Two steel tables in the loader of a wafer stepper stand on two legs each. I want one leg that suits both.

The pedestal under them is made of steel beams, 120 mm high, with flat tops and sides. The higher table, for wafer cassettes, has its underside 574 mm above the beams' tops, and its legs can stand on them. The lower table's underside is 510 mm above the same level; its legs come down just beside the beams. A thin floor sheet at beam height leaves a 66 mm square opening for each leg.

The lower table is the harder case. With what stands on it, it weighs about 30 kg, and a drive on it pushes sideways with up to 450 N, 540 mm above the beams, parallel to the row of its two legs. Neither table ever comes off. Yearly need: 480.

The two tables differ in height by 64 mm, but the legs need not. All four are sawn to 574 mm. Under the higher table they stand on the beams; under the lower one they reach 64 mm down a beam's side and are welded there. That lap also lets the lower table be set to height before welding.

The section is S235 square tube, 50 x 50 x 3 mm, which passes the floor sheet's opening with 8 mm all round. Being square, it has a flat side to lie against the beam and is equally stiff both ways.

Each leg of the lower table takes half the drive's push. Reckoned as a free-standing post, it sees 225 N × 540 mm / 7800 mm³ = 16 MPa at the beam's top, far below the 235 MPa at which the steel yields. The ends are square cuts with no holes, since both are welded.

CAD program (CadQuery, mm):

```python
"""Table leg."""

import cadquery as cq

PEDESTAL_BEAM = (200, 120, 8)
PAD_THICK = 20
PEDESTAL_TOP = PAD_THICK + PEDESTAL_BEAM[1]
LEG = (50, 50, 3)
CASSETTE_Z = 720
CASSETTE_TABLE_THICK = 6
section = LEG
length = CASSETTE_Z - CASSETTE_TABLE_THICK - PEDESTAL_TOP

width, height, wall = section
bore = (
    cq.Workplane("XY")
    .rect(width - 2 * wall, height - 2 * wall)
    .extrude(length)
    .edges("|Z")
    .fillet(wall)
)
piece = (
    cq.Workplane("XY")
    .rect(width, height)
    .extrude(length)
    .edges("|Z")
    .fillet(2 * wall)
    .cut(bore)
)

result = piece
```
